- Rear wall of a drone's hub. The crew reads status lamps through it and presses the safety button in it.
- Datum: middle of the hub's tail edge, x right, y forward, z up from the lower plate's top face.
- Upper plate's underside at z = 50, its edge at y = 0. The lower plate's edge lies 11 mm further in.
- Arm blocks, 40 mm wide, bound both ends. They are centred at x = ±146, y = 12 and point 54° aft of sideways.
- A rail under the upper plate, z = 41 to 50, has its flat face at y = 2. It has pilot holes for 2.2 mm screws at x = 0, ±85 and ±120, z = 45.5.
- Lamp window: 40.6 × 21.6 mm, corners 3.8, centred at z = 21. The rim behind it is 46 × 21 mm, centred at z = 23, so it overlaps the wall at the top and sides but not at the bottom.
- Lamp board: 68 × 16 mm, holes at x = ±28, z = 16.5, its face at y = 8.
- Button: 5 mm threaded neck at x = 29, z = 29.
- Rain, mud, thumb pressure. 100 a year.

Everything here mounts on one wall, so I print wall, board posts and openings as one PA12 piece.

- The wall is 2 mm thick and fills the space between the hub's edge and the rail. Its lowest 11 mm slope in to the lower plate, where a 9 mm flange rests. The panel is 49.6 mm high in the 50 mm space between the plates: at the full 50 mm, a print 0.3 mm over size would bind there. The rail stands behind the 0.4 mm gap at the top.
- There is no top flange, because the rail takes its place. Five 2.6 mm holes let the screws through into the rail, so the panel comes off from outside.
- The window's opening is 41 × 22 mm with 4 mm corners, 0.2 mm clear all round. The window is glued from behind, where its rim bears on the wall at the top and sides. The bottom has no rim, so glue must fill the gap there to keep rain out.
- Two posts, 6.5 mm across and 6 long, carry the lamp board at its distance. They have 1.7 mm pilot holes for 2.2 mm screws.
- The button's neck passes a 5.3 mm hole and is held by its own nut.

CAD program (CadQuery, mm):

```python
"""Tail panel, drawn in its place in the aircraft. The brief's datum lies at x = 0, y = -285.93, z = 486."""

import math
import cadquery as cq

CLEAR = {2.2: 2.6, 2.5: 2.9, 2.9: 3.4, 3: 3.4, 4: 4.5}  # clearance hole for each screw
PILOT = {2.2: 1.7, 2.9: 2.3}  # for thread-forming screws in PA12
BELLY, PLATE, HUB_GAP = 484, 2, 50
FLOOR = BELLY + PLATE
CEILING = FLOOR + HUB_GAP
HUB_CHAMFER, WALL, PANEL_FLANGE, PANEL_PLAY, PANEL_END_PLAY = 11, 2, 9, 0.3, 0.7
TAIL_SCREWS, TAIL_SCREW_Z = (-120, -85, 0, 85, 120), 531.5
PANEL_TOP_PLAY = 0.4  # under the upper plate, for a print up to 0.3 over size
STATUS_W, STATUS_H, STATUS_Z = 41, 22, 507
STATUS_POSTS = (-28, 28)
STATUS_GAP = 6
STATUS_BOARD_Z = 502.5
BUTTON_AT, BUTTON_D = (29, 515), 5
TAIL_ROOT = (146, -274, -54)  # x, y, heading
BLOCK_W = 40

HEADING = math.radians(TAIL_ROOT[2])
TAIL_Y = TAIL_ROOT[1] - (BLOCK_W / 2 + PANEL_PLAY) * math.cos(HEADING)


def end_x(y):
    """Where the panel ends at y, beside the tail root block."""
    half = BLOCK_W / 2 + PANEL_END_PLAY
    return TAIL_ROOT[0] + (half + (y - TAIL_ROOT[1]) * math.cos(HEADING)) / math.sin(HEADING)


def make_tail_panel():
    inner = TAIL_Y + WALL
    knee = FLOOR + HUB_CHAMFER
    lean = WALL * (math.sqrt(2) - 1)
    foot = TAIL_Y + HUB_CHAMFER
    flange = foot + PANEL_FLANGE
    top = CEILING - PANEL_TOP_PLAY  # so that the panel slides in under the upper plate

    # wall, chamfer and lower flange
    section = [
        (foot, FLOOR),
        (flange, FLOOR),
        (flange, FLOOR + WALL),
        (foot + lean, FLOOR + WALL),
        (inner, knee + lean),
        (inner, top),
        (TAIL_Y, top),
        (TAIL_Y, knee),
    ]
    panel = cq.Workplane("YZ").polyline(section).close().extrude(TAIL_ROOT[0], both=True)

    # slanted ends, clear of the root blocks
    y0, y1 = TAIL_Y - 1, flange + 1
    plan = [(-end_x(y0), y0), (end_x(y0), y0), (end_x(y1), y1), (-end_x(y1), y1)]
    panel = panel.intersect(
        cq.Workplane("XY", origin=(0, 0, BELLY)).polyline(plan).close().extrude(HUB_GAP + 2 * PLATE)
    )

    # status window
    window = cq.Sketch().rect(STATUS_W, STATUS_H).vertices().fillet(4)
    panel = panel.cut(
        cq.Workplane("XZ", origin=(0, TAIL_Y, STATUS_Z)).placeSketch(window).extrude(-WALL - 2)
    )

    # posts for the status board
    panel = panel.union(
        cq.Workplane("XZ", origin=(0, inner, 0))
        .pushPoints([(x, STATUS_BOARD_Z) for x in STATUS_POSTS])
        .circle(6.5 / 2)
        .circle(PILOT[2.2] / 2)
        .extrude(-STATUS_GAP)
    )

    # button and screw holes
    button = (
        cq.Workplane("XZ", origin=(0, TAIL_Y, 0))
        .pushPoints([BUTTON_AT])
        .circle((BUTTON_D + 0.3) / 2)
        .extrude(-WALL)
    )
    screws = (
        cq.Workplane("XZ", origin=(0, TAIL_Y, 0))
        .pushPoints([(x, TAIL_SCREW_Z) for x in TAIL_SCREWS])
        .circle(CLEAR[2.2] / 2)
        .extrude(-WALL)
    )
    return panel.cut(button).cut(screws)


result = make_tail_panel()
```
